Two of these hold a bag gripper's beams below its mounting plate, which makes 600 a year. Measured from the top of the beam, the plate's underside is 55 mm up. The beam is a slotted profile 30 mm wide. Three M6 screws come down from the plate into its slot, at -45, 0 and 45 mm along the beam from the block's middle. When the robot swings along the beams, each block has to pass on about 200 N m of tipping. One of the two also carries a small air valve on its outer side, held by two M4 screws 28 mm apart; the valve's foot is 28 mm high. Weight counts against the robot's payload.

The gap and the beam give a section of 30 x 55 mm, which I saw from 6061-T6 flat bar; no other outline is needed.

Length is the free choice, and tipping decides it. At 130 mm the ends stand 20 mm beyond the outer screws. The block then tips about its end, and the farthest screw takes 200,000 × 110 / (20² + 65² + 110²) = 1.3 kN, which is light for an M6.

Three 6.6 mm holes run straight through. The valve's M4 threads are 10 mm deep, 22 mm above the beam, and placed along the block so that they miss the M6 holes. Both blocks get them, so there is only one piece to stock.

CAD program (CadQuery, mm):

```python
"""Spacer block."""

import cadquery as cq

M4_PITCH = 0.7
M6_CLEAR = 6.6  # clearance hole
ADAPTER_T = 15
BEAM_W = 30
BEAM_TOP = -70
SPACER_LEN = 130
SPACER_SCREWS = (-45, 0, 45)
SPACER_H = -BEAM_TOP - ADAPTER_T
VALVE_AT, VALVE_SCREWS = -38, (-14, 14)


def drill_depth(pitch, depth):
    return depth + 2 * pitch


def tapped(size, pitch, mouth, depth):
    """The cutter of a blind thread that runs along +X from the point mouth."""
    core = size - pitch
    floor = drill_depth(pitch, depth)
    return (
        cq.Workplane("XY", origin=mouth)
        .polyline([(0, 0), (0, size / 2), (depth, size / 2), (depth, core / 2), (floor, core / 2), (floor + 0.18 * core, 0)])
        .close()
        .revolve(360, (0, 0, 0), (1, 0, 0))
    )


VALVE_UP, VALVE_THREAD = 22, 10

spacer = (
    cq.Workplane("XY")
    .box(BEAM_W, SPACER_LEN, SPACER_H, centered=(True, True, False))
    .faces(">Z")
    .workplane()
    .pushPoints([(0, y) for y in SPACER_SCREWS])
    .hole(M6_CLEAR)
)
for y in VALVE_SCREWS:
    spacer = spacer.cut(tapped(4, M4_PITCH, (-BEAM_W / 2, VALVE_AT + y, VALVE_UP), VALVE_THREAD))

result = spacer
```
